- Mounting plate at the back of a 15 inch panel computer; joins it to the two cheeks of a tilt joint.
- Datum: the plate's vertical centre line, at the height of the tilt axis. The plate's back is 40 mm from that axis.
- Screen: VESA 75 pattern, four M4 threads, centred 25 mm below the datum. They lie in a recess 95 mm square, 3 mm deep, with 8 mm corners, whose floor must be met flat.
- Cheeks: 2.66 mm thick, inner faces to be held 27 mm apart. Each has two tabs, 12 mm wide and 2.36 mm long, centred 3 mm above and 28 mm below the datum.
- Load: 31.4 N of screen, and 4.1 N m of friction when it is tilted.
- Room air, wiped with 70% ethanol; 300 needed yearly.

The plate must vanish into the screen's recess and still locate the cheeks for welding. An 89 mm square leaves 3 mm of room on each side, and at 2.66 mm thick it lies below the recess's rim. It is DC01 steel, which welds readily to the cheeks, laser-cut flat and powder-coated black.

Four slots, 2.86 × 12.2 mm, take the cheeks' tabs. Their inner edges are exactly 27 mm apart and all the sideways play is outward, so the cheeks are pushed inward against those edges and need no spacing jig. The tabs end 0.3 mm short of the front face, which keeps them off the screen.

The slots' 31 mm spacing takes the friction moment as a pair of forces: 4.1 N m / 0.031 m = 132 N, or 66 N per tab.

Four 4.5 mm holes match the VESA pattern, 7 mm in from the edges. Corners have a 7 mm radius.

CAD program (CadQuery, mm):

```python
"""Screen plate."""

import cadquery as cq

KNUCKLE_W = 25.4
BRACKET_T = 2.66
TILT_WASHER_T = 2
WASHER_SEAT = 1.2
TAB = 12
TAB_ZS = (3, -28)
VESA = 75
SCREEN_DROP = 25
JAW = KNUCKLE_W / 2 - WASHER_SEAT + TILT_WASHER_T
VESA_HOLES = [(u * VESA / 2, v * VESA / 2 - SCREEN_DROP) for u in (-1, 1) for v in (-1, 1)]  # VESA 75

plate = (
    cq.Workplane("XY")
    .center(0, -SCREEN_DROP)
    .rect(VESA + 14, VESA + 14)
    .extrude(BRACKET_T)
    .edges("|Z")
    .fillet(7)
    .faces(">Z")
    .workplane(origin=(0, 0, 0))
    .pushPoints([(s * (JAW + BRACKET_T / 2 + 0.1), z) for s in (-1, 1) for z in TAB_ZS])  # the slots' play is outward
    .rect(BRACKET_T + 0.2, TAB + 0.2)
    .cutThruAll()
    .pushPoints(VESA_HOLES)
    .hole(4.5)
)

result = plate
```
